Design the pin that a sheet is pushed against to set its sideways position on a vacuum table. An air cylinder moves it out for loading and back before cutting.

All distances are from the table's face. Sheets are up to 30 mm thick, so the pin must stand further out than that, and when drawn back it must be below the face. The stroke is 50 mm. The pin slides in 19.5 mm bores that begin 25.4 mm behind the face and end 147 mm behind it.

The cylinder's rod has an M10 x 1.25 thread, 22 mm long; fully out, its end is 75 mm behind the face. Allow for 500 N from an operator pushing a sheet, acting 30 mm out. Dusty workshop air, 50 pins a year.

I split the 50 mm stroke as 40 mm out and 10 mm below the face, so a 30 mm sheet still has 10 mm of pin beyond it.

Bright bar of 19.05 mm fits the 19.5 mm bores as bought, so the outside needs no machining. The bending is worst where the pin leaves its guide: 500 N x 55.4 mm over a section modulus of 679 mm³ is 41 MPa, low for this steel.

The pin is 130 mm long. Its rear end is then 90 mm behind the face when out, which leaves 65 mm inside the guide and lets the rod enter by 15 mm. The M10 x 1.25 thread is 18 mm deep, with the drill going to 22 mm. Since the only machining is cutting off, drilling and tapping, I choose free-cutting 11SMnPb30, zinc-plated against rust.

CAD program (build123d, mm):

```python
"""Stop pin. z = 0 is its rear, tapped end, and +z points out of the table; STOP_W gives both ends from the table's face with the pin out."""

from build123d import *

STOP_D = 19.05
STOP_W = (-90, 40)
ROD_THREAD = (10, 1.25)
ROD_CORE = 8.8
CUT = Mode.SUBTRACT


def boss(d, start, end, spots=((0, 0),), plane=Plane.XY, mode=Mode.ADD):
    with Locations([plane.location * Pos(x, y, (start + end) / 2) for x, y in spots]):
        Cylinder(d / 2, abs(end - start), mode=mode)


def bore(d, start, end, spots=((0, 0),), plane=Plane.XY):
    boss(d, start, end, spots, plane, CUT)


with BuildPart() as part:
    boss(STOP_D, 0, STOP_W[1] - STOP_W[0])
    bore(ROD_THREAD[0], 0, 18)
    bore(ROD_CORE, 0, 22)

result = part.part
```
